Two shafts meet end to end, a motor's and its encoder's, with small errors of alignment. Each ends in a tongue 3 mm thick and 2.5 mm high, 12 mm wide on the motor's shaft and 10 mm on the encoder's; the tongues are crossed at 90° and the shoulders they rise from are 7.4 mm apart. The part between them must turn the encoder without backlash, at up to 5,000 rpm and 120 °C, inside a 16 mm bore. It carries only the encoder's bearing drag and the torque that speeds up its spindle and code disc, about 0.03 N m at the motor's peak, and 3,000 are needed each year.

Crossed tongues suit an Oldham disc: it slides along both tongues, which lie at right angles, and so takes up an offset with only its sliding friction to load the encoder bearings. PPSU keeps its stiffness at 120 °C, and moulding forms both slots without machining. The mould parts at mid-length, each half making one slot, with 1° of draft on the outside.

The slots are 2.92 mm wide, so they grip the 3 mm tongues by 0.08 mm and leave no backlash. Flared mouths guide the tongues in, since the encoder is fitted blind.

At 6.6 mm long, the disc has 0.4 mm of play at each shoulder for heat growth. Two 2.5 mm slots leave a 1.6 mm web between them. The 12 mm diameter matches the wider tongue and leaves 2 mm to the bore for sideways movement.

CAD program (CadQuery, mm):

```python
"""Encoder coupling. Oldham disc with two crossed slots; z = 0 is its middle."""

import cadquery as cq

DRAFT = 1.0
TONGUE_T = 3
TONGUE_H = 2.5
COUPLING_D = 12
COUPLING_L = 6.6
COUPLING_FIT = 0.08

coupling = cq.Workplane("XY").circle(COUPLING_D / 2).extrude(COUPLING_L / 2, both=True, taper=DRAFT)

bottom = cq.Workplane("XY").workplane(offset=-COUPLING_L / 2)
top = cq.Workplane("XY").workplane(offset=COUPLING_L / 2)
for flare, depth, taper in ((0, TONGUE_H, 0), (0.5, 0.5, 30)):  # each slot, then its lead-in
    width = TONGUE_T - COUPLING_FIT + flare
    coupling = coupling.cut(bottom.rect(2 * COUPLING_D, width).extrude(depth, taper=taper))
    coupling = coupling.cut(top.rect(width, 2 * COUPLING_D).extrude(-depth, taper=taper))

result = coupling
```
